- Links the feet of a drone's two wing struts across its pod, so that their pulls cancel.
- Datum: the pod's middle plane, at the height of the strut pins.
- Each strut ends in a fork on an M4 pin, 126 mm out. The fork's slot is 4.4 mm wide and ends 9.5 mm from the pin.
- Worst pull: 1.5 kN a strut, outward and 12 degrees above level.
- It lies flat against a 3 mm plywood frame, which takes the upward share. M3 bolts can go through that frame at 66 and 92 mm on each side.
- It passes out through a slot in each skin, 20 mm high and 5 mm wide, and through side plates at 50 to 53 mm, which can be slotted to suit.
- Damp and dust at the ends.
- 150 a year.

Most of the 1.5 kN is level: 1,460 N that only needs a straight path from pin to pin. A flat bar does that, laser-cut from 4 mm 6061 plate to fit the forks, with the holes drilled in a jig.

The upward share, 315 N, bends each end about the outer bolt, 34 mm inboard of the pin. That sets the height. At 14 mm, less the 3.4 mm bolt hole, bending gives 83 MPa and the pull 35, together about 120 MPa against a yield near 275. The ends are rounded to 7 mm about the pins, so the forks can swing into line without touching.

Four M3 bolts hold it to the frame. The outer ones are the weak spot: they press the plywood with 580 to 730 N each, depending on how much the side plates' slots share. That is close to what 3 mm of plywood bears, and needs a test.

CAD program (CadQuery, mm):

```python
"""Strut tie. Carries the pull of both lift struts across the pod.

Drawn lying flat about the datum: x runs across the pod, y is up in the pod, and z runs through the thickness.
"""

import cadquery as cq

STRUT_FOOT = (126, 224)
LUG_T = 4
TIE_H = 14
TIE_BOLTS = (66, 92)


def across(x, *heights):
    return [(s * x, z) for s in (1, -1) for z in heights]


tie = (
    cq.Workplane("XY")
    .slot2D(2 * STRUT_FOOT[0] + TIE_H, TIE_H)
    .extrude(LUG_T / 2, both=True)
    .faces(">Z")
    .workplane(origin=(0, 0, 0))
    .pushPoints(across(STRUT_FOOT[0], 0))
    .hole(4.2)
    .faces(">Z")
    .workplane(origin=(0, 0, 0))
    .pushPoints([at for x in TIE_BOLTS for at in across(x, 0)])
    .hole(3.4)
)

result = tie
```
